The cargo lid of a delivery robot is driven open and shut through 90° by this part, which is also its hinge pin.

Along the hinge line, from the robot's middle (left is +):

- Plastic bearing blocks, 12 mm wide, bored 12.1 mm, at −56, +22 and +56.
- Two lid arms, 10 mm wide, bored 12 mm, at −68 and +68.
- Motor output, bored 12 mm, with its set screw at −21.
- Angle sensor hub, bored 12 mm, with its set screw at +43.
- Arms, motor and sensor all grip with M5 set screws from above when the lid is shut.
- Cables cross the line at ±83; stay within ±80.

The motor's clutch slips at 4.5 N m. The lock lies 345 mm from the hinge. The part goes in from one side after everything else is in place, and must come out again for service. Damp air; no grease. 100 a year.

Everything is threaded on to one straight 12 mm bar, 154 mm long, that slides in last. I use stainless 303: it machines easily and runs dry in plastic blocks without rusting.

Strength is no issue, since 4.5 N m gives 4,500 / 339 = 13 MPa. Twist matters more, because the motor grips the bar off centre. Over the 89 mm to the far arm the bar twists 0.15° at most, or 0.9 mm at the lock.

Set screws on a round bar raise burrs, and a burred bar would not draw out through the blocks. So each of the four screws gets its own milled flat, 10 mm long and about 1 mm deep, and any burr stays below the running diameter. All four flats face the same way, which lines up both lid arms as the screws are tightened.

The bar is ground after milling to 11.96 mm, to slide through every bore. A 1 mm chamfer at each end helps it find the next one.

The model, in FreeCAD:

```python
"""Lid shaft. z runs along the hinge line, from the robot's middle to its left; y points up when the lid is shut."""

import FreeCAD as App
import Part
from FreeCAD import Vector

SHAFT_D = 12
NECK_X = 68
ENCODER_X = 28
ENCODER_T = 10


def block(xs, ys, zs):
    return Part.makeBox(xs[1] - xs[0], ys[1] - ys[0], zs[1] - zs[0], Vector(xs[0], ys[0], zs[0]))


SHAFT_FLATS = (NECK_X, -21, -NECK_X, ENCODER_X + ENCODER_T + 5)
SHAFT_END = NECK_X + 9

r = SHAFT_D / 2 - 0.02
shaft = Part.makeCylinder(r, 2 * SHAFT_END, Vector(0, 0, -SHAFT_END))
shaft = shaft.makeChamfer(1, [e for e in shaft.Edges if isinstance(e.Curve, Part.Circle)])
shaft = shaft.cut([block((-r, r), (5, r + 1), (z - 5, z + 5)) for z in SHAFT_FLATS])

result = shaft
Part.show(result)
```
